- Driven wheel of a 1.1 kg rover. It must look like cloudy ice, be at most 20% denser than ice, and have no threads cut in it.
- Datum: centre of the wheel's inner face; z outward along the axle (mm).
- The axle runs 38.1 above the floor at 100 rpm.
- A toothed hub, 28.2 over its teeth, is cast into the wheel with resin from z 0 to 17. Its centring pin, 5.7 across, reaches z 18.5.
- The hub's set screw, 2.5 across and 12 long, lies radially at z 12.7. It must go in and out, and be turned, with the wheel complete.
- The floor's push should fall in line with that screw: about 45 N, with 0.12 Nm of drive torque.
- Up to 26.7 mm of room outward from the datum.
- Level floors and ice trays, -20 to 30 °C; 10 a year, without dedicated tooling.

Axle height fixes the diameter at 76.2 mm. Centring the tread on the set screw at 12.7 fixes the width at 25.4 mm. Both edges are rounded to 2 mm.

Cloudy polystyrene, 15% denser than ice, is turned from a sawn slug. The hub's pocket opens to the inner face: 30 mm across and 17 deep, which leaves about 0.9 mm of resin round the teeth and 8.4 mm of wheel behind. A 6 mm pilot hole, 2 mm deeper, takes the hub's pin with 0.3 mm of play, so the hub stays central while the resin cures.

One 3 mm hole is cross-drilled from the tread to the pocket at mid-width. It passes the 2.5 mm screw and its key, and a countersunk 4 mm mouth guides them in.

CAD program (CadQuery, mm):

```python
"""Ice wheel."""

import cadquery as cq

WHEEL_D, WHEEL_W, WHEEL_EDGE = 76.2, 25.4, 2
POCKET_D = 30  # bored with a flat-bottomed bit
HUB_POCKET = 17  # depth
PILOT_D, PILOT_DEPTH = 6, 2  # centres the hub in its pocket
ACCESS_D, ACCESS_MOUTH = 3, 4  # from the tread to the hub's set screw, for its key


def upright(z, y=0):
    """A workplane square to the y axis at height y, with its origin at z along the axle."""
    return cq.Workplane(cq.Plane(origin=(0, y, z), xDir=(1, 0, 0), normal=(0, 1, 0)))


wheel = (
    cq.Workplane("XY")
    .circle(WHEEL_D / 2)
    .extrude(WHEEL_W)
    .edges("%CIRCLE")
    .fillet(WHEEL_EDGE)
    .copyWorkplane(cq.Workplane("XY"))
    .circle(POCKET_D / 2)
    .cutBlind(HUB_POCKET)
    .copyWorkplane(cq.Workplane("XY"))
    .circle(PILOT_D / 2)
    .cutBlind(HUB_POCKET + PILOT_DEPTH)
    .copyWorkplane(upright(WHEEL_W / 2, WHEEL_D / 2))
    .cskHole(ACCESS_D, ACCESS_MOUTH, 90, depth=WHEEL_D / 2)
)

result = wheel
```
